Live copper rings in a drone's centre lie in a round insulating case. This part closes it from above, after the connectors are screwed on.

- Datum: top of the rings, at the case's centre.
- Case: 189 mm across, 2 mm wall, rim 2.7 mm up. A central boss ends 9.5 mm up, with an M4 thread.
- Eleven connector bars pass out over the rim, 14 mm wide, from 3 to 6 mm up: every 60° from 0°, and at 30°, 150°, 210°, 270°, 330°.
- Screw heads on the bars reach 8.2 mm up.
- A dropped tool must not bridge the rings. No other load.
- 60 a year; -20 to 45 °C.

The lid must insulate and drop on over finished wiring. At 60 a year I print it in PA12, with no mould.

It is a shallow cap with 2 mm walls, as wide as the case, and its skirt meets the case's rim 2.7 mm up. That is just under the bars, so all eleven mouths are open at the skirt's lower edge and the lid goes straight down without undoing a connector. Each mouth is 14.6 mm wide and reaches 6.3 mm up, 0.3 mm clear of the bar all round, too narrow for a tool.

The roof's underside rests on the boss at 9.5 mm and clears the screw heads by 1.3 mm. One M4 screw in the middle holds it.

The part in FreeCAD (millimetres):

```python
"""Bus lid."""

import FreeCAD as App
import Part
from FreeCAD import Vector

ARMS = range(0, 360, 60)
PACK_FEEDS = (30, 150, 210, 330)
MODULE_FEED = 270
BUS_LUG = 6
BUS_TAPS = (*ARMS, *PACK_FEEDS, MODULE_FEED)
BUS_CASE_R = 94.5
BUS_WALL = 2
BUS_BAR = (14, 3)
BUS_ROOF = 9.5
CLEAR = {3: 3.4, 4: 4.5, 5: 5.5, 6: 6.6}
Z = Vector(0, 0, 1)

BUS_SEAM = BUS_BAR[1] - 0.3      # case and lid part just under the connectors' bars

lid = Part.makeCylinder(BUS_CASE_R, BUS_ROOF + BUS_WALL - BUS_SEAM, Vector(0, 0, BUS_SEAM))
lid = lid.cut(Part.makeCylinder(BUS_CASE_R - BUS_WALL, BUS_ROOF))

width = BUS_BAR[0] + 0.6
notch = Part.makeBox(10, width, BUS_LUG + 0.3, Vector(BUS_CASE_R - 5, -width / 2, 0))
lid = lid.cut([notch.rotated(Vector(0, 0, 0), Z, a) for a in BUS_TAPS])

lid = lid.cut(Part.makeCylinder(CLEAR[4] / 2, BUS_ROOF + BUS_WALL + 0.5))

result = lid
Part.show(result)
```
